Cream and custard at up to 6 bar pass through this housing, which is opened and cleaned daily. Its rear face is the datum, bolted to a gear case. Two shafts 50 mm apart come through it, each with a pressure seal 35 mm outside and 7 mm wide that is fitted from the rear. Each turns a rotor 66.2 mm across, which occupies 11.25 to 57.75 mm from the datum. A flat cover with an O-ring closes the front. Four M8 studs, at 86 x 83 mm centres, hold cover and housing to the case; two 6 mm dowels, 138 mm apart on the shafts' line, place it. Filling enters from above through a welded 51 mm ferrule with a 48 mm bore, and leaves below through a 38 mm one, both 29 mm from the datum. Need: 60 a year.

Salty food residue and daily washing call for stainless 316. At 60 a year I mill the body from solid, since a casting would need a pattern and still be machined on every working face.

Two overlapping chambers of 66.9 mm leave 0.35 mm round the rotors. They are 47 mm deep in a body 58 mm long, which gives each rotor 0.25 mm at both ends. The 11 mm rear wall holds the 7 mm seal seats. The outline is a 154 x 104 mm slot shape, so about 18 mm of metal stands outside the chambers and 7 mm between chamber and stud holes.

Inside the cover's seal, about 8,000 mm² at 6 bar pushes with 4.8 kN, or 1.2 kN a stud.

The ports are 34 mm across. The inlet opens to the ferrule's 48 mm bore in a 45 degree cone, so no ledge holds old cream. Welding the ferrules would pull finished chambers out of round. Outline and ports are therefore cut first, then the ferrules are welded on, and faces, chambers and seal seats come last.

As drawn, fingers can reach the turning rotors through the inlet: the hopper that stands on it is open, its 48 mm neck starts only about 62 mm above them, and ISO 13857 asks 850 mm for an opening that wide. I therefore ask the hopper's designer for a grid with square openings of at most 30 mm, which need 120 mm. It is to be welded into the hopper's cone with its underside 60 mm above the top of the neck, where the cone is about 160 mm across. That puts it about 122 mm above the rotors, and nobody can leave it out after washing. This body needs no change for it. The pump must not run without the grid, and the main switch must be off whenever hopper, pipe or cover is taken off.

CAD program (CadQuery, mm):

```python
"""Pump body. Its rear face lies on z = 0, +z points to the cover, and +y is up: BACK is the inlet's way, FRONT the outlet's."""

import math
import cadquery as cq

CLEAR = {3: 3.4, 4: 4.5, 5: 5.5, 6: 6.6, 8: 9, 10: 11}  # ISO 273, medium
LEAD_IN = 0.5  # chamfer at the mouth of a seat
POINT = math.tan(math.radians(31))  # rise of a 118 degree drill point
PUMP_R = 52
GEAR_MODULE = 2
GEAR_TEETH = 25
CENTRES = GEAR_MODULE * GEAR_TEETH
BODY_L = 58
BODY_BACK = 11
PORT_D = 34
PORT_L = 33
PORT_AT = 29
ROTOR_TIP = 33.1
LAND_D = 24
TIP_GAP = 0.35
CHAMBER_R = ROTOR_TIP + TIP_GAP
STUDS = (86, 83)
DOWEL_X = 69
CREAM_SEAL = (LAND_D, 35, 7)
SHAFT_HOLE = 27
PIPE_WALL = 1.5
NECK = 51
PORT_CONE = (NECK - PORT_D) / 2 - PIPE_WALL


def reamed(d, depth):
    """A cutter for a blind dowel hole, up from z = 0; the drill goes a little deeper."""
    r, drill_r = d / 2, (d - 0.3) / 2
    return (
        cq.Workplane("XZ")
        .polyline(
            [
                (0, 0),
                (r, 0),
                (r, depth),
                (drill_r, depth),
                (drill_r, depth + 1),
                (0, depth + 1 + drill_r * POINT),
            ]
        )
        .close()
        .revolve(360, (0, 0, 0), (0, 1, 0))
    )


SHAFTS = [(CENTRES / 2, 0), (-CENTRES / 2, 0)]
DOWELS = [(DOWEL_X, 0), (-DOWEL_X, 0)]


def make_pump_body():
    body = cq.Workplane("XY").slot2D(CENTRES + 2 * PUMP_R, 2 * PUMP_R).extrude(BODY_L)

    # rotor chambers
    body = (
        body.faces(">Z")
        .workplane(origin=(0, 0, 0))
        .pushPoints(SHAFTS)
        .hole(2 * CHAMBER_R, BODY_L - BODY_BACK)
    )

    # shaft holes and seal seats
    body = (
        body.faces("<Z")
        .workplane(origin=(0, 0, 0))
        .pushPoints(SHAFTS)
        .cboreHole(SHAFT_HOLE, *CREAM_SEAL[1:])
    )
    body = body.faces("<Z").edges(cq.selectors.RadiusNthSelector(0)).chamfer(LEAD_IN)

    # inlet, with its cone, and outlet
    body = body.faces(">Y").workplane(origin=(0, 0, PORT_AT)).hole(PORT_D, PORT_L)
    body = body.faces(">Y").edges("%CIRCLE").chamfer(PORT_CONE)
    body = body.faces("<Y").workplane(origin=(0, 0, PORT_AT)).hole(PORT_D, PORT_L)

    # studs and dowels
    body = body.faces(">Z").workplane(origin=(0, 0, 0)).rarray(*STUDS, 2, 2).hole(CLEAR[8])
    for x, y in DOWELS:
        body = body.cut(reamed(6, 11).translate((x, y, 0)))
    return body


result = make_pump_body()
```
